Lower half of a mopping robot's water tank, 0.25 litre, pulled out rearward by hand. Datum: floor at body centre, y rearward, mm.
- Body radius 175. Chassis wall in front at y 68.8; rails beyond x ±124.5, above z 17.5.
- A welded lid closes it at z 20.1; its 1.2 tongue enters 1.5 deep along the wall. Its filler, 33 across at (45, 130), hangs down to z 18.3 and opens there.
- Chassis catches: front faces at y 99, from x ±131 outward, z 12.8 to 22.5. Released by one finger of each hand, under 8 N each.
- The mop plate below has its top at z 4.5 and rises 1.4. Its 2 thick front ramp climbs forward at 25°, its underside passing y 85, z 1.
- Three mop springs, 1.2 N each, at (±88, 106) and (0, 143), press up at z 18.3. They stand on 10.6 cups with 5.3 holes, which 2.2 screws hold to the tank.
- Three valves at x 0 and ±50, y 108: 4 hole, 1.2 grip.

50,000 a year.

The space is wide and flat, so the tank fills it: 248 mm across, 14.2 mm high, with a curved back of 174.5 mm radius. ABS welds well and springs enough for latches moulded in one piece with it. Walls and the sloped front floor are 1.6 mm, and the level floor is 1.2 mm.

- **Volume:** inside the walls there are 272 ml. The sloped front, baffles, spring sockets and the lid's inner parts leave about 252 ml. A floor of 1.6 mm would take 7 ml of that and leave 245 ml, 2% short. With the filler as its only opening, a tank filled flat would keep some 34 ml of air above the filler's mouth and take only 218 ml, 13% short. So the lid's designer is asked for a 4 mm vent at (45, 105), clear of the filler and the baffles, with a plug flush with the lid's top. With the vent open, the tank fills flat to its 252 ml.
- **Latches:** each side has an arm about 2.3 mm thick and 10 mm high. Its barb overlaps the catch by about 1.2 mm. Pressing its end with 6 N frees it. The slope over the mop's ramp leaves the root only 8.1 mm high, so the stress there is 6 × 33 / 7.0 = 28 MPa; ABS yields at about 40 MPa.
- **Mop:** three closed sockets of 11.6 mm house the springs and the plate's cups, and a 5 mm post in each guides the cup by its hole and takes the screw. The front floor slopes at 25° to clear the rising ramp.
- **Valves:** the floor's 1.2 mm is also their grip. Their inner lips stand 0.6 mm above it, so about 10 ml stays in the tank when the robot stands level.

Four baffles slow the water's slosh.

CAD program (CadQuery, mm):

```python
"""Tank."""

import math
import cadquery as cq

DRAFT = 0.6
WALL = 2.0
SMALL_PILOT = 1.75
FLOOR_UNDER = 16.5
TANK_R = 174.5
TANK_X = 124
TANK_Y = 70
TANK_Z = (5.9, 20.1)
TANK_WALL = 1.6
TANK_ARM_X, TANK_ARM_Y, TANK_BARB = (128.2, 130.6), (78, 99, 114), 1.8  # its spring arms: root, catch and end
DRIPS = [(x, 108) for x in (-50, 0, 50)]
VALVE_D, VALVE_GRIP = 4, 1.2
HOLDER_TOP = 4.5
MOP_NOSE = (85, 1)
MOP_RAMP = 25
MOP_SEATS, MOP_FLOAT, MOP_SPRING_Z = [(88, 106), (-88, 106), (0, 143)], (-2, TANK_Z[0] - HOLDER_TOP), (9.3, 18.3)


def level(z):
    return cq.Workplane("XY", origin=(0, 0, z))


def discs(d, places, start, end, draft=DRAFT):
    """Round bosses from one level to another; the draft narrows them on the way."""
    return level(start).pushPoints(places).circle(d / 2).extrude(end - start, taper=draft)


def bore(d, places, start, end):
    """A deep hole with half a degree of draft, d across at half its depth."""
    return discs(d + abs(end - start) * math.tan(math.radians(0.5)), places, start, end, 0.5)


def rise(run, angle):
    return run * math.tan(math.radians(angle))


def tank_outline(inset):
    r, x, y = TANK_R - inset, TANK_X - inset, TANK_Y + inset
    corner = math.sqrt(r * r - x * x)
    return (
        cq.Sketch()
        .segment((-x, corner), (-x, y))
        .segment((x, y))
        .segment((x, corner))
        .arc((0, r), (-x, corner))
        .assemble()
        .vertices()
        .fillet(4.5 - inset)
    )


def under_nose(lift):
    """What lies under the mop holder's ramp, raised by so much."""
    y, z = MOP_NOSE[0] + 5, MOP_NOSE[1] + lift - rise(5, MOP_RAMP)
    return (
        cq.Workplane("YZ")
        .polyline([(y, z), (y - 32, z + rise(32, MOP_RAMP)), (y - 32, -5), (y, -5)])
        .close()
        .extrude(140, both=True)
    )


def tank_blank():
    (inner, outer), (root, catch, end) = TANK_ARM_X, TANK_ARM_Y
    height = FLOOR_UNDER - 0.5 - TANK_Z[0]
    slope = 3 / (outer + 1 - inner)  # of the arm's slanted end
    arm = (
        level(TANK_Z[0])
        .moveTo(TANK_X - 1, root - 4)
        .lineTo(outer - 2, root - 4)
        .tangentArcPoint((2, 2))
        .lineTo(outer, end + slope)
        .lineTo(inner, end + 3)
        .lineTo(inner, root + 1.5)
        .tangentArcPoint((-1.5, -1.5))
        .lineTo(TANK_X - 1, root)
        .close()
        .extrude(height, taper=DRAFT)
    )
    # The barb and the pad reach into the arm
    barb = (
        level(TANK_Z[0])
        .polyline([
            (outer - TANK_BARB / 2, catch - 8.5),
            (outer + TANK_BARB, catch - 1),
            (outer + TANK_BARB, catch),
            (outer - TANK_BARB / 2, catch),
        ])
        .close()
        .extrude(height, taper=DRAFT)
    )
    pad = (
        level(TANK_Z[0])
        .polyline([
            (outer - 1, end - 11),
            (outer + 1, end - 9),
            (outer + 1, end),
            (outer - 1, end + 2 * slope),
        ])
        .close()
        .extrude(height, taper=DRAFT)
    )
    arm = arm.union(barb).union(pad)  # 6 N on the pad at each arm's end frees its barb
    blank = level(TANK_Z[0]).placeSketch(tank_outline(0)).extrude(TANK_Z[1] - TANK_Z[0], taper=DRAFT)
    return blank.union(arm).union(arm.mirror("YZ"))


# The floor is only as thick as the valves' grip, for the tank's volume
(low, high), floor, lift = TANK_Z, TANK_Z[0] + VALVE_GRIP, WALL + MOP_FLOAT[1] + 0.2
water = (
    level(high)
    .placeSketch(tank_outline(TANK_WALL))
    .extrude(floor - high, taper=DRAFT)
    .cut(under_nose(lift + 1.8))
)
baffles = (
    level(floor)
    .pushPoints([(x, 118) for x in (-70, -22, 22, 70)])
    .rect(1.4, 44)
    .extrude(high - floor, taper=DRAFT)
)

result = (
    tank_blank()
    .cut(water)
    .cut(under_nose(lift))
    .union(baffles)
    # sockets for the mop's springs, each round a post that guides the holder
    .union(discs(14.8, MOP_SEATS, floor, high - 0.2))
    .cut(discs(11.6, MOP_SEATS, low, MOP_SPRING_Z[1]))
    .union(discs(5, MOP_SEATS, MOP_SPRING_Z[1], low))
    .cut(bore(SMALL_PILOT, MOP_SEATS, low, low + 9))
    .cut(discs(VALVE_D, DRIPS, low, floor, 0))
)
```
